Design the piece that joins a rotary table, a wafer arm's spindle and a second motor.

Datum: the underside of the table's ring. Depths run downward.

- Ring: 62 mm outside, 36 mm bore, four M4 threads 10 mm deep on a 52 mm circle.
- Spindle: 31.98 mm thick, ends at 12 mm; flat 15 mm from the axis, 2 to 10 mm down, midway between two threads. A 26 mm bearing lies flush in its end.
- Second motor: face at 38 mm, flange 62 x 4 mm, 4.5 mm holes on a 52 mm circle, peak torque 6 N m.
- It drives a 24 mm collar, 13 to 32 mm down. A set screw there, at 24 mm, sweeps radius 15 mm and needs a key.
- An M8x1 sensor in line with the flat watches that screw from 0.6 mm.
- The table's own motor stands 38 mm from the axis.
- 120 a year.

All three neighbours share one axis, so the hub is a turned part. Its top spigot, 35.98 mm in diameter and 3 mm high, centres it in the ring. The 32 mm spindle bore is cut in the same chucking as the spigot, which keeps them concentric.

A 4 mm lip under the spindle's end sets its height. The lip's 28 mm opening clears the 26 mm bearing. An M5 set screw on the flat keeps the spindle from turning. Below the lip, a 33 mm bore gives the collar's screw 1.5 mm of clearance.

Four 4.5 mm holes run right through, so the same M4 x 50 screws clamp motor, hub and ring. The motor's peak torque puts 6000 / 26 / 4 = 58 N on each.

The sensor's M8x1 thread faces the collar's screw at home. Before the sensor goes in, the key passes through the same hole.

At 62 mm the body matches ring and motor and stays 7 mm from the table's motor. Bare 6061-T6 is ample for these loads. It stays uncoated, since anodising would take up much of the 0.02 mm play at spigot and spindle bore.

The model, in build123d:

```python
"""Arm hub. The brief's datum, the underside of the table's ring, lies at z = -58; z runs upward."""

import math
from build123d import *

CLEAR = {3: 3.4, 4: 4.5, 5: 5.5, 6: 6.6, 8: 9}
XY, YZ = Plane.XY, Plane.YZ
CUT = Mode.SUBTRACT
CENTRE = [(0, 0)]


def disc(d, w0, w1, at=CENTRE, on=XY, mode=Mode.ADD):
    """Circles about the given points, extruded from w0 to w1."""
    with BuildSketch(on.offset(min(w0, w1))) as sketch:
        with Locations(*at):
            Circle(d / 2)
    extrude(sketch.sketch, abs(w1 - w0), dir=on.z_dir, mode=mode)


def holes(d, w0, w1, at=CENTRE, on=XY):
    disc(d, w0, w1, at, on, CUT)


def outline(points, on=XY, r=0, grow=0):
    """A closed polygon with corners of radius r, grown all round."""
    with BuildSketch(on) as sketch:
        with BuildLine():
            Polyline(*points, close=True)
        make_face()
        if r:
            fillet(sketch.vertices(), r)
        if grow:
            offset(amount=grow)
    return sketch.sketch


def turned(profile, on=XY, mode=Mode.ADD):
    """A profile of (radius, height) revolved about a plane's normal."""
    section = Plane(on.origin, on.x_dir, -on.y_dir)
    revolve(outline(profile, section), Axis(on.origin, on.z_dir), mode=mode)


def circle(d, count, start=0):
    turns = [math.radians(start + 360 * k / count) for k in range(count)]
    return [(d / 2 * math.cos(a), d / 2 * math.sin(a)) for a in turns]


HUB_SCREWS = circle(52, 4)
RING_Z = -58
HUB_Z = -96
SPINDLE_END = -70
COLLAR_END = -90
SLIDING = 0.02  # play of a ground or finely turned seat that slides together
SPINDLE_TAIL_D = 32
TABLE_BORE = 36
HOME_FLAG_R = 15

side, bore, spigot = YZ.rotated((0, 0, 45)), SPINDLE_TAIL_D / 2, (TABLE_BORE - SLIDING) / 2
with BuildPart() as part:
    turned([(bore, RING_Z + 2.5), (bore + 0.5, RING_Z + 3), (spigot - 0.5, RING_Z + 3), (spigot, RING_Z + 2.5), (spigot, RING_Z), (31, RING_Z), (31, HUB_Z),
            (HOME_FLAG_R + 1.5, HUB_Z), (HOME_FLAG_R + 1.5, SPINDLE_END - 4), (14, SPINDLE_END - 4), (14, SPINDLE_END), (bore, SPINDLE_END)])
    holes(CLEAR[4], HUB_Z, RING_Z, HUB_SCREWS)
    holes(5, 0, 32, [(0, RING_Z - 6)], side)
    holes(8, 0, 32, [(0, COLLAR_END + 8)], side)  # the key reaches the collar's set screw here, before the sensor goes in

result = part.part
```
